A toy robot's eye is a glowing blue ring round a dark pupil. Design the ring. Depths count inward from the face's surface at the eye's centre.

- It sits in a round hole in the black face plate. The hole is conical, wider inside: 24.8 mm across at depth 0.7 and 25.6 at depth 3. The plate is 1.5 mm thick and crowned: at the hole's edge its surface lies at a depth of about 0.5 mm at the sides and 1.3 above and below.
- It carries the pupil, a disc 14.8 across whose back lies at depth 1.8, with a central peg 2.94 across that reaches to depth 3.7.
- Four blue lamps stand about 10 mm behind it on a 19.9 mm circle. The ring must glow evenly, without four bright spots.
- A child must not be able to pull it out from the front, or get a nail under it.
- Indoor use, drops from 0.8 m.
- Each robot has two: 400,000 a year.

Even light asks for a material that scatters it, so the ring is moulded in a blue opal polycarbonate, which is also tough enough for drops.

I use the cone of the hole as the lock. The ring goes in from behind, and its rim widens at 9 degrees a side from 24.7 to 25.4 mm, so it can't come out forwards. About 0.06 mm all round is left for glue.

The front is slightly crowned, from 0.2 mm deep at the pupil to 0.7 at the rim, within about 0.6 mm of the face's own surface. In the middle a recess 15 mm across takes the pupil. Its floor is 1.2 mm thick and has a 3 mm hole for the peg. Being up to 2.8 mm thick, the ring gives the light some depth to spread in.

CAD program (CadQuery, mm):

```python
"""Eye ring."""

import math
import cadquery as cq

EYE_D = 24.8
PUPIL_D = 15
EYE_T = 3
EYE_CONE = 9
PUPIL_SEAT = 1.8
PEG_D = 3


def tan(degrees):
    return math.tan(math.radians(degrees))


r, pupil = EYE_D / 2 - 0.05, PUPIL_D / 2

# midpoint of the domed face's arc, radius 25, bulging upwards
dx, dz = r - (pupil + 0.05), -0.7 + 0.2
chord = math.hypot(dx, dz)
sagitta = 25 - math.sqrt(25**2 - (chord / 2) ** 2)
crown = (
    (r + pupil + 0.05) / 2 - sagitta * dz / chord,
    (-0.7 - 0.2) / 2 + sagitta * dx / chord,
)

result = (
    cq.Workplane("XZ")
    .moveTo(r, -0.7)
    .lineTo(r + (EYE_T - 0.7) * tan(EYE_CONE), -EYE_T)
    .lineTo(PEG_D / 2, -EYE_T)
    .lineTo(PEG_D / 2, -PUPIL_SEAT)
    .lineTo(pupil, -PUPIL_SEAT)
    .lineTo(pupil + 0.05, -0.2)
    .threePointArc(crown, (r, -0.7))
    .close()
    .revolve(360, (0, 0, 0), (0, 1, 0))
)
```
